This piece holds the rear end of a 700 W, 26,000 rpm blower motor, centring it, damping its vibration and pressing the whole fan unit down on a second mount that takes the torque. With the end face of the motor's rear boss as datum, the boss is Ø28 and stands 10 mm high, and a fixed cup of Ø38 surrounds it, its floor 13.5 mm above the datum and its edge 6.5 mm below. Tolerances and heat can move that floor by 1 mm either way, yet the thrust must stay between 50 and 200 N; the air round it is damp and reaches 80 °C, and 30,000 a year are needed.

The 1 mm of uncertainty decides the shape. On a pad 5 mm tall it would change the squeeze by a fifth of the height; on one 16.5 mm tall it is 6 %. So I put a tall, soft buffer on the boss: a ring from 9 to 14 mm radius, 361 mm², squeezed 3 mm. At about 0.35 MPa that gives 126 N, and roughly 85 to 170 N at the limits. That is with new rubber. Over years of squeeze and warmth EPDM loses about a third of its thrust, which still leaves about 57 N at the lower limit. A buffer 16 mm tall, squeezed 2.5 mm, would give 65 N there when new but only some 43 N when aged, 7 N too little.

Rubber changes shape but hardly volume, so the buffer needs room to bulge. It has its Ø18 bore inside and almost 5 mm to the cup outside.

Below it a sleeve grips the boss. Its wall is up to 5.9 mm thick in a 5 mm gap, a squeeze of about 15 %, which centres the motor without metal contact.

EPDM of 40 Shore A stands the warm, damp air. It is compression moulded in one piece.

The model, in OpenSCAD:

```openscad
// Motor mount. A sleeve round the motor's boss, under a tall, soft buffer that takes up the tolerances of the stack.
//
// Drawn unsqueezed, with z = 0 at the buffer's top; the end face of the boss, the brief's datum, lies at z = -16.5.

$fn = 96;

SOCKET_R = 19;
BOSS_R = 14;
MOUNT_GRIP = 0.45;
MOTOR_MOUNT_H = 24.5;
SLEEVE_H = 11;
BUFFER_BORE_R = 9;
BUFFER_H = 16.5;

function point(corner) = [corner[0], corner[1]];
function unit(v) = v / norm(v);

// Arc of the given radius that rounds corner p between its neighbours
function rounded(before, p, after, radius) =
    let (
        a = unit(before - p),
        b = unit(after - p),
        half = acos(a * b) / 2,
        centre = p + unit(a + b) * radius / sin(half),
        from = p + a * radius / tan(half) - centre,
        start = atan2(from[1], from[0]),
        turn = sign(cross(b, a)) * (180 - 2 * half),
        steps = ceil($fn * abs(turn) / 360)
    )
    [for (i = [0 : steps])
        let (angle = start + turn * i / steps)
        centre + radius * [cos(angle), sin(angle)]];

// Half section through corners [r, z]; a third number rounds that corner.
module profile(corners) {
    n = len(corners);
    polygon([
        for (i = [0 : n - 1])
            let (corner = corners[i], p = point(corner))
            each len(corner) == 3
                ? rounded(point(corners[(i + n - 1) % n]), p, point(corners[(i + 1) % n]), corner[2])
                : [p]
    ]);
}

outer_r = SOCKET_R + MOUNT_GRIP;
inner_r = BOSS_R - MOUNT_GRIP;
step = SLEEVE_H - MOTOR_MOUNT_H;

module mount() {
    rotate_extrude()
        profile([
            [BUFFER_BORE_R + 0.1, 0, 0.5],
            [BOSS_R - 0.1, 0, 0.5],
            [BOSS_R + 0.1, step, 1],
            [outer_r - 0.15, step, 2],
            [outer_r, -MOTOR_MOUNT_H],
            [inner_r, -MOTOR_MOUNT_H, 1],
            [inner_r, -BUFFER_H, 0.5],
            [BUFFER_BORE_R - 0.1, -BUFFER_H]
        ]);
}

mount();
```
